- Removable front of a busbar tap-off box, IP54, 1,000 a year. Two fitters carry the box, so weight counts.
- Datum, mm: x from the body's left end, y back from the cover's seat, z from mid-height.
- Body: 873 long, 434 high; its front lies at y 6, behind foam. Four M6 threaded seats: x 27 and 534, z ±205.
- A clamp bolt faces forward 15.5 beyond each end of the body; the cover must hide both.
- Shield on the left: outer face x −41.5, fixing points at z ±52, y 13.5.
- Switch shaft, 10 square, at x 373, z 131. Its 4 x 28 cross pin stands upright only at OFF; only then may the cover come off.
- Handle base: three 4.2 screws on a 31 radius round the shaft, at 60°, 160.7° and 319.3° anticlockwise from +x, seen from the front; misuse torque 13 N m.
- Carried inside: ribs at z ±180, hooks at x 26 and 847, z 150, earth stud at x 557, z −90.
- Room: 1,050 x 550.

The cover has to seal, hide two clamp bolts and stay on unless the switch is at OFF. It is a tray of 1.5 mm galvanised steel, 941 x 444 x 25 mm, cut by laser, folded and powder-coated after welding. Against 2 mm sheet it saves 0.487 m² × 0.5 mm × 7.85 = 1.9 kg.

It overhangs the body by 43 mm on the left, where the shield sits inside the rim, and by 25 mm on the right, enough to cover that bolt. The rim reaches 17.5 mm past the body's front edge, so splashes can't run straight at the foam.

The shaft passes a 16 mm hole with an upright slot, 32 x 6 mm. The 28 mm pin goes through only when it stands along the slot, with 1 mm to spare on each flank.

The handle screws are unevenly spaced: two lie 32.8 mm from their common centre, the third 24.5 mm. The misuse torque puts up to 13 × 0.0328 / (2 × 0.0328² + 0.0245²) = 155 N on a screw, or 155 / (4.2 × 1.5) = 25 MPa on the sheet.

CAD program (CadQuery, mm):

```python
"""Cover. x runs from its left edge, 43 left of the body's end, and y back from its face, 1.5 in front of its seat."""

from math import asin, cos, degrees, radians, sin, sqrt
import cadquery as cq

PLAY = 0.3  # of running fits
EDGE = 0.3  # edge break on sheets that hands meet and that are too large for the tumbler
LENGTH = 941
HEIGHT = 444
RIM = 25
MID = HEIGHT / 2
SHEET = 1.5
COVER_SCREWS = [(x, z) for x in (70, 577) for z in (205, -205)]
SHIELD_RIVETS = [(15, z) for z in (52, -52)]
BREAKER_X = 416  # the switch's centre line
SHAFT_X = BREAKER_X
SHAFT_Z = 131
STOPS = (-35, 95)  # 5 degrees beyond reset and ON, for the play in the drive
KEY_L = 28
STOP_R, STOP_D, EAR_W, EAR_AT = 31, 9, 6, 270  # an ear on the handle runs between two screw bosses of its base
EAR_HALF = degrees(asin((STOP_D + EAR_W + PLAY) / 2 / STOP_R))
BASE_SCREWS = [(STOP_R * cos(radians(a)), STOP_R * sin(radians(a))) for a in (EAR_AT - STOPS[1] - EAR_HALF, EAR_AT - STOPS[0] + EAR_HALF, EAR_AT - sum(STOPS) / 2 - 180)]
CLEAR = {4: 4.5, 5: 5.5, 6: 6.6, 8: 9, 10: 11}

corner = 2 * SHEET


def bent(plane, width, length):
    """Sheet folded to a channel that opens to the rear, centred on the cover; the inside radius is the sheet's thickness."""
    w = width / 2
    return (
        cq.Workplane(plane, origin=(LENGTH / 2, 0, 0))
        .workplane(offset=-length / 2)
        .moveTo(-w, RIM)
        .lineTo(-w, corner)
        .tangentArcPoint((corner - w, 0), relative=False)
        .lineTo(w - corner, 0)
        .tangentArcPoint((w, corner), relative=False)
        .lineTo(w, RIM)
        .lineTo(w - SHEET, RIM)
        .lineTo(w - SHEET, corner)
        .tangentArcPoint((w - corner, SHEET), relative=False)
        .lineTo(corner - w, SHEET)
        .tangentArcPoint((SHEET - w, corner), relative=False)
        .lineTo(SHEET - w, RIM)
        .close()
        .extrude(length)
    )


def block(low, high):
    return cq.Workplane("XY").box(*(b - a for a, b in zip(low, high)), centered=False).translate(low)


cover = bent("ZY", HEIGHT, LENGTH - 2 * corner).union(bent("XY", LENGTH, HEIGHT - 2 * corner))
for z in (-MID, MID - SHEET):  # the rims close the corners to 0.3
    cover = cover.union(block((0, corner, z), (LENGTH, RIM, z + SHEET)))
for x in (0, LENGTH - SHEET):
    cover = cover.union(block((x, corner, SHEET + 0.3 - MID), (x + SHEET, RIM, MID - SHEET - 0.3)))

# the shaft's key pin passes only with the grip upright
shaft_r, key_r = 8, 3
key_end = (KEY_L + 4) / 2
key_mid = key_end - key_r
key_root = sqrt(shaft_r**2 - key_r**2)
shaft_hole = (
    cq.Workplane("XZ", origin=(SHAFT_X, 0, SHAFT_Z))
    .moveTo(key_r, key_root)
    .lineTo(key_r, key_mid)
    .threePointArc((0, key_end), (-key_r, key_mid))
    .lineTo(-key_r, key_root)
    .threePointArc((-shaft_r, 0), (-key_r, -key_root))
    .lineTo(-key_r, -key_mid)
    .threePointArc((0, -key_end), (key_r, -key_mid))
    .lineTo(key_r, -key_root)
    .threePointArc((shaft_r, 0), (key_r, key_root))
    .close()
    .extrude(-SHEET)
)
cover = (
    cover.cut(shaft_hole)
    .cut(cq.Workplane("XZ").pushPoints(COVER_SCREWS).circle(CLEAR[6] / 2).extrude(-SHEET))
    .cut(cq.Workplane("XZ", origin=(SHAFT_X, 0, SHAFT_Z)).pushPoints(BASE_SCREWS).circle(CLEAR[4] / 2).extrude(-SHEET))
    .cut(cq.Workplane("YZ").pushPoints(SHIELD_RIVETS).circle(4.1 / 2).extrude(SHEET))
)

# the rims and the shaft's window are broken; round holes and short edges stay square
reach = key_end + 1
window = cq.selectors.BoxSelector(
    (SHAFT_X - reach, -1, SHAFT_Z - reach), (SHAFT_X + reach, SHEET + 1, SHAFT_Z + reach)
)
cover = cover.edges(window).edges("not |Y").chamfer(EDGE)
result = (
    cover.edges()
    .filter(lambda e: e.Length() > 5 and e.BoundingBox().ymax > RIM - 0.1)
    .chamfer(EDGE)
)
```
